- Closes one front corner of a combat robot's box frame against grit and blades. Rams land on the tubes behind it.
- Datum: the frame's front face, centre line and mid-height.
- The frame is 177.8 mm high. Its front tubes are centred 76.2 mm above and below mid-height and end 210 mm from the centre line. The frame's side face lies at 213 mm.
- Pilot holes for 4.2 mm tapping screws: in both front tubes, 130 and 186 mm from the centre line.
- An arm swings in a slot that must stay open up to 50 mm from the centre line.
- The side skin starts 27.5 mm behind the front face.
- Two a year, one for each side.

A sheet bent once covers both the front and the open end of the corner, so no seam faces the opponent. It is 5052 aluminium, 1.52 mm thick, which bends cold without cracking at this radius. The tubes take the rams; each panel is held by four screws.

The front runs from 50 to 213 mm, flush with the arm's slot. The return is 27 mm long and stops 0.5 mm short of the side skin. The inside radius of 3 mm fits because the front tubes end 3 mm short of the side face.

At 165 mm high it overlaps both front tubes and stays 6.4 mm inside the frame's top and bottom. The 4.5 mm holes let the screws find their pilots. The shape is the same above and below mid-height, so one piece turned over serves the other side. It is laser-cut, bent, tumbled and painted.

The model, in build123d:

```python
"""Nose panel."""

from build123d import *

Y = Vector(0, 1, 0)
Z = Vector(0, 0, 1)
BOTH = (1, -1)
TUBE = 25.4
SKIN = 1.52
PANEL_HOLE = 4.5
DEPTH = 177.8
HALF = DEPTH / 2
OUTER_Z = HALF - TUBE / 2
BODY_X = 213
PANEL_Z, SLOT_X, NOSE_RETURN, NOSE_BEND = 82.5, 50, 27, 3
NOSE_SCREWS_X = (130, 186)


def toward(point, way):
    """A place at the point whose +Z looks that way."""
    return Location(Plane(origin=point, z_dir=way))


def under_radii(corners, radii, thick):
    """Radii on the face that the corners follow; the sheet lies to the left of it."""
    legs = [Vector(b) - Vector(a) for a, b in zip(corners, corners[1:])]
    return [r + thick * (a.cross(b).Z > 0) for r, a, b in zip(radii, legs, legs[1:])]


def folded(corners, radii, thick):
    """The section of a bent sheet from the corners of one face and the inside radii."""
    points = [Vector(c) for c in corners]
    lefts = [Z.cross((b - a).normalized()) for a, b in zip(points, points[1:])]
    lefts = [lefts[0], *lefts, lefts[-1]]
    others = [p + (a + b) * thick / (1 + a.dot(b)) for p, a, b in zip(points, lefts, lefts[1:])]
    with BuildSketch() as section:
        Polygon(*others, *points[::-1], align=None)
        for point, other, inside, under in zip(points[1:], others[1:], radii, under_radii(corners, radii, thick)):
            fillet(section.vertices().sort_by_distance(point)[0], under)
            fillet(section.vertices().sort_by_distance(other)[0], 2 * inside + thick - under)
    return section.sketch


def mirrored(stations):
    return [side * s for s in stations for side in BOTH]


NOSE_FOLD = ([(BODY_X, NOSE_RETURN), (BODY_X, 0), (SLOT_X, 0)], [NOSE_BEND], SKIN)

with BuildPart() as panel:
    extrude(folded(*NOSE_FOLD), PANEL_Z, both=True)
    with Locations(*[toward((x, 0, z), Y) for x in NOSE_SCREWS_X for z in mirrored([OUTER_Z])]):
        Hole(PANEL_HOLE / 2, 5)

result = panel.part
```
